**Recessed carrying grip for a 27.5 kg laboratory machine**

- Two people lift the machine, each with the fingers of one hand in a grip, one at either end.
- It fits an opening of 88.4 × 31.4 mm in an upright steel panel 1.21 mm thick, and covers the cut edges.
- It is fitted from outside, without screws; the panel's back can't be reached later.
- Load: four times the weight, shared by two grips: 27.5 × 9.81 × 4 / 2 = 540 N upward, acting up to 20 mm behind the panel's face.
- Foam insulation begins 30 mm behind that face.
- Room temperature; wiped clean, occasional splashes of water and glycol.
- 4,000 a year.

Fingers pull up inside the pocket, so the grip must push on the panel's upper edge without tipping out of the opening.

A ledge 76 mm wide on the roof meets that edge: 540 / (76 × 1.21) = 5.9 MPa, low for ABS. The pull lies behind the panel and tips the top outward. A barb 44 mm wide on the roof holds it, with the rim's lower edge about 34 mm below as the pivot: 540 × 20 / 34 = 320 N, on 44 × 0.75 mm, or 10 MPa. Five pads under the floor keep the grip from dropping, which would unhook this barb. Two smaller barbs hold the ends.

The pocket is 83 × 26 mm at its mouth and reaches 26 mm behind the panel's face. With its 2 mm wall it stays 2 mm clear of the insulation. Its floor rises toward the back.

The rim, 93 × 36 mm, covers the cut edge by 2.3 mm all round. Injection moulding forms pocket, ledge and barbs together, with slides for the barbs.

CAD program (FreeCAD, mm):

```python
"""Grip. z = 0 is the panel's outer face; z points out of the panel, and y upward. Four times the machine's weight puts 540 N on each grip: 6 MPa on its ledge, and 10 MPa on the roof's barb."""

import FreeCAD as App
import Part
from FreeCAD import Vector

SHEET = 1.21
WALL = 2.5
ROOT = 0.7
GRIP_W = 93
GRIP_H = 36
GRIP_RIM = 5
GRIP_DEPTH = 26
GRIP_RISE = 14
GRIP_WALL, GRIP_R, GRIP_PLAY, GRIP_RIB, GRIP_RIB_PITCH, GRIP_BARB_L, GRIP_LEDGE = 2, 1.5, 0.7, 1.1, 10, 9, 76
GRIP_CUT = tuple(side - 2 * (GRIP_RIM - GRIP_WALL - GRIP_PLAY) for side in (GRIP_W, GRIP_H))
GRIP_BARBS = [(0, GRIP_CUT[0] / 2, 11, 0.4), (90, GRIP_CUT[1] / 2, 44, 0.75), (180, GRIP_CUT[0] / 2, 11, 0.4)]  # way, the panel's edge, width, catch


def block(xs, ys, zs):
    """A box between the given faces, each pair from low to high."""
    return Part.makeBox(xs[1] - xs[0], ys[1] - ys[0], zs[1] - zs[0], Vector(xs[0], ys[0], zs[0]))


def prism(points, along):
    """The outline through points, extruded along a vector."""
    return Part.Face(Part.makePolygon(points + points[:1])).extrude(along)


def in_order(edges):
    """Edges sorted by place, so that a fillet always starts at the same one."""
    return sorted(edges, key=lambda edge: [round(v, 2) for v in edge.valueAt((edge.FirstParameter + edge.LastParameter) / 2)])


def roots(part, z):
    """The edges round whatever stands on a part's largest face at a height."""
    floor = max((face for face in part.Faces if abs(face.CenterOfMass.z - z) < 0.001), key=lambda face: face.Area)
    return in_order(edge for wire in floor.Wires if not wire.isSame(floor.OuterWire) for edge in wire.Edges)


def grip_pocket(grow):
    """The finger pocket, whose floor rises toward the back."""
    x, y, mouth, back = GRIP_W / 2 - GRIP_RIM + grow, GRIP_H / 2 - GRIP_RIM + grow, WALL * (not grow), -GRIP_DEPTH - grow
    side = [(-y - 0.05, mouth), (-y, -1.3 - grow / 4), (GRIP_RISE + grow / 2 - y, back), (y - 0.5, back), (y, mouth)]
    front = [(-x, mouth), (0.5 - x, back), (x - 0.5, back), (x, mouth)]
    pocket = prism([Vector(-GRIP_W / 2, v, z) for v, z in side], Vector(GRIP_W, 0, 0))
    pocket = pocket.common(prism([Vector(u, -GRIP_H, z) for u, z in front], Vector(0, 2 * GRIP_H, 0)))
    return pocket.makeFillet(GRIP_R + grow, in_order(e for e in pocket.Edges if e.CenterOfMass.z < mouth - 0.1))


back, root = -SHEET - 0.1, GRIP_PLAY + GRIP_WALL / 2

grip = block((-GRIP_W / 2, GRIP_W / 2), (-GRIP_H / 2, GRIP_H / 2), (0, WALL))
grip = grip.makeFillet(2, [e for e in grip.Edges if abs(e.CenterOfMass.z - WALL / 2) < 0.01])
grip = grip.makeFillet(1, [e for e in grip.Edges if e.CenterOfMass.z > WALL - 0.01])
grip = grip.fuse(grip_pocket(GRIP_WALL))
grip = grip.makeFillet(ROOT, roots(grip, 0))
grip = grip.cut(grip_pocket(0))
grip = grip.makeFillet(WALL, roots(grip, WALL))

for turn, edge, width, catch in GRIP_BARBS:  # barbs catch behind the panel
    points = [(edge - root, 0), (edge - 0.1, 0), (edge - 0.1, back), (edge + catch, back), (edge + catch, -2), (edge - root, -GRIP_BARB_L)]
    barb = prism([Vector(x, -width / 2, z) for x, z in points], Vector(0, width, 0))
    grip = grip.fuse(barb.rotated(Vector(0, 0, 0), Vector(0, 0, 1), turn))

grip = grip.fuse(block((-GRIP_LEDGE / 2, GRIP_LEDGE / 2), (GRIP_CUT[1] / 2 - root, GRIP_CUT[1] / 2 - 0.1), (back, 0)))  # the ledge on which the panel's edge bears

for i in range(-2, 3):  # pads under the floor keep the roof's barb up
    x, y = i * GRIP_RIB_PITCH, 0.1 - GRIP_CUT[1] / 2
    grip = grip.fuse(block((x - GRIP_RIB / 2, x + GRIP_RIB / 2), (y, y + root), (-SHEET, 0)))

result = grip.removeSplitter()
Part.show(result)
```
